A battery hatch on a UAV must keep out light rain. It is a thin plastic lid with two hinges on one long side and a single finger latch on the other, opened at every battery change.

- The seal lies on the flat top of a raised rim. The opening inside the rim is 272 x 133 mm, with corners of 56 mm radius; the flat ends at 289.5 x 151.5 mm, with corners of about 40 mm radius. Both have bowed ends of about 300 mm radius.
- Four M3 screw heads, 5.7 mm across, stand on the flat near the opening's corners, centred 244 x 112 mm apart. The seal runs outside them.
- With the hatch shut, its flat underside is 2.8 mm above the rim.
- Total closing force below 40 N, so that the lid doesn't bow between its three holding points.
- It must stay on the rim when the hatch opens.
- 150 a year.

With only three holding points on a thin lid, softness matters more than sealing pressure. I cut a closed ring from soft foam sheet by laser, in one piece, so there is no joint to leak.

The foam is 4 mm thick. In the 2.8 mm gap it is squeezed by 1.2 mm, or 30%, which takes up some unevenness in formed plastic. At that squeeze it pushes back with about 6 kPa. The ring is 6 mm wide and about 790 mm round, so the force is 790 x 6 x 0.006 = 28 N.

Outside it measures 289 x 151 mm, just within the flat of the rim. Its inner edge stays at least 2.5 mm back from the opening, out of the battery's way, and clears the screw heads by 2.6 mm. It is glued to the rim.

CAD program (CadQuery, mm):

```python
"""Gasket."""

import math
import cadquery as cq

END_R = 300
GASKET_OUT = (144.5, 75.5, 40)
GASKET_IN = (138.5, 69.5, 34)
GASKET_T = 4


def plan(half_length, half_width, corner, end=END_R):
    """An outline of the ring from above: straight sides, bowed ends, round corners."""
    cy = half_width - corner
    cx = half_length - end + math.sqrt((end - corner) ** 2 - cy**2)
    grow = end / (end - corner)
    tx, ty = half_length - end + (cx - half_length + end) * grow, cy * grow
    return (
        cq.Workplane("XY")
        .moveTo(-cx, -half_width)
        .lineTo(cx, -half_width)
        .tangentArcPoint((tx, -ty), relative=False)
        .threePointArc((half_length, 0), (tx, ty))
        .tangentArcPoint((cx, half_width), relative=False)
        .lineTo(-cx, half_width)
        .tangentArcPoint((-tx, ty), relative=False)
        .threePointArc((-half_length, 0), (-tx, -ty))
        .tangentArcPoint((-cx, -half_width), relative=False)
        .close()
    )


result = plan(*GASKET_OUT).extrude(GASKET_T).cut(plan(*GASKET_IN).extrude(GASKET_T))
```
